A plush mouse on a cat toy needs a tail that trails and flicks.

The mouse circles anticlockwise on a 92 mm radius and dives through openings that lie between 77 and 107 mm from the centre. Measure from the stalk that carries it. The tail leaves the rump about 20 mm behind that point and 1.5 mm to its inner side, and the mouse is turned 9 degrees, nose inward. The tail's root goes into a slot in the mouse's belly, 3.8 mm wide, 2 mm high under the back and 10 mm deep, and is shut in there.

It drags over felt and past plastic edges, and must follow the mouse down each opening without catching. It gets chewed and clawed. Length is free, but it should look like a mouse's tail. We make 100,000 toys a year.

A tail that is chewed and dragged must be soft and limp, so it is a flat strip of plush fabric, 2 mm thick to fill the slot. A steel-rule die cuts it in one stroke and gives any outline at no extra cost.

That freedom is used for a curve. A straight tail of this length would reach about 125 mm from the toy's centre, well outside the opening's edge at 107 mm, and would lie on the deck as the mouse dives. Cut in an arc toward the centre, its tip lies at about 105 mm. The outer edge of its bend still reaches about 109 mm, 2 mm past the opening's edge, so the tail brushes that edge, gives way because it is limp, and slips in after the mouse.

The tail is about 55 mm long outside the mouse and 5.5 mm wide, with a round end. The root is narrower, 3.6 mm, to enter the slot, and 8 mm long for gluing. Its corners are rounded by 1 mm so that it slides in easily.

CAD program (build123d, mm):

```python
"""Mouse tail, from where it leaves the rump: x toward the mouse's nose, y toward the toy's centre, z up."""

from build123d import *

TAIL_T, TAIL_W, TAIL_ROOT_W, TAIL_ROOT_L = 2, 5.5, 3.6, 8
TAIL_ARC = ((-9, -1.5), (-29, 4), (-45, 20))

with BuildPart() as tail:
    with BuildSketch() as outline:
        SlotArc(Edge.make_three_point_arc(*TAIL_ARC), TAIL_W)
        with Locations(((TAIL_ROOT_L + TAIL_ARC[0][0]) / 2, 0)):
            Rectangle(TAIL_ROOT_L - TAIL_ARC[0][0], TAIL_ROOT_W)
        fillet(outline.vertices().sort_by(Axis.X)[-2:], 1)
    extrude(amount=TAIL_T)

result = tail.part
```
